- Carries a 5.25 inch disc drive behind the front panel of a medical cart, hanging from the deck above.
- Drive: 146 wide, 170 deep, 41 high, 0.65 kg. Its front lies in the panel's outer face, which is the datum for depth; its centreline is the datum for width.
- Drive threads: four M3 in its underside, 139.7 apart, 51.4 and 130.6 behind the datum.
- The drive's underside must lie 93.5 below the deck's underside.
- Deck threads: four M4, 92 either side of the centreline, 50 and 145 behind the datum.
- The bracket must stay at least 30 behind the datum, clear of the panel's folded edge.
- Load: the drive's weight and a finger pushing the tray shut.
- Dry cabinet interior, out of sight. 50 a year.

The drive has threads underneath and the deck has threads above, so a hanging U with two outward feet joins them in one piece. It is laser-cut and bent from 1.5 mm galvanised sheet, which needs no paint inside the cabinet.

The U is 162 mm wide inside. That leaves 8 mm each side of the drive, for scatter in the bends. It is 93.5 mm deep from the feet's faces to the floor that the drive rests on.

It is 125 mm long, from 35 to 160 mm behind the panel's face. That covers both rows of drive screws and both rows of deck screws, while the drive's plugs stay free behind it.

The feet reach 22 mm out, with 4.5 mm holes in their middle. The drive's holes are 3.4 mm. All bends are square and parallel, so the part needs one simple tool.

The model, in CadQuery:

```python
"""Drive bracket. Drawn feet down; it hangs under the deck. y = 0 is its front end, 35 behind the panel's outer face."""

import cadquery as cq

CLEAR = {2.5: 2.9, 3: 3.4, 4: 4.5, 5: 5.5, 6: 6.6, 8: 9, 10: 11}
DEPTH = 800
SEAM_Z = 669
SHEET, BEND_R, LIP = 1.5, 1.5, 26
DRIVE_AT = (-106, 596)
DRIVE = (146, 170, 41)
DRIVE_SCREWS, DRIVE_SCREW_SPAN = (51.4, 130.6), 139.7  # SFF-8551
BRACKET_Y, BRACKET_LENGTH, BRACKET_W = -365, 125, 162


def grid(xs, ys):
    return [(x, y) for x in xs for y in ys]


def both(v):
    return -v, v


BRACKET_FEET = grid(both(BRACKET_W / 2 + 11), (15, BRACKET_LENGTH - 15))


def hat(width, height, length):
    """Sheet bridge with feet, by its inside sizes."""
    half, foot = width / 2, width / 2 + LIP - 4
    outer, top = half + SHEET, height + SHEET

    def bends(*levels):
        """Picks the bend edges at these heights, without the ends of the feet."""
        return lambda e: abs(e.Center().x) < foot - 1 and any(abs(e.Center().z - z) < 0.01 for z in levels)

    return (
        cq.Workplane("XZ")
        .polyline([
            (-foot, 0), (-half, 0), (-half, height), (half, height), (half, 0), (foot, 0),
            (foot, SHEET), (outer, SHEET), (outer, top), (-outer, top), (-outer, SHEET), (-foot, SHEET),
        ])
        .close()
        .extrude(-length)
        .edges("|Y").filter(bends(0, top)).fillet(BEND_R + SHEET)
        .edges("|Y").filter(bends(SHEET, height)).fillet(BEND_R)
    )


DRIVE_FLOOR = DRIVE_AT[1] - DRIVE[2] / 2

height = SEAM_Z - DRIVE_FLOOR
drive_holes = grid(both(DRIVE_SCREW_SPAN / 2), [y - DEPTH / 2 - BRACKET_Y for y in DRIVE_SCREWS])

bracket = (
    hat(BRACKET_W, height, BRACKET_LENGTH)
    .copyWorkplane(cq.Workplane("XY", origin=(0, 0, height + SHEET)))
    .pushPoints(BRACKET_FEET)
    .hole(CLEAR[4])
    .copyWorkplane(cq.Workplane("XY", origin=(0, 0, height + SHEET)))
    .pushPoints(drive_holes)
    .hole(CLEAR[3])
)

result = bracket
```
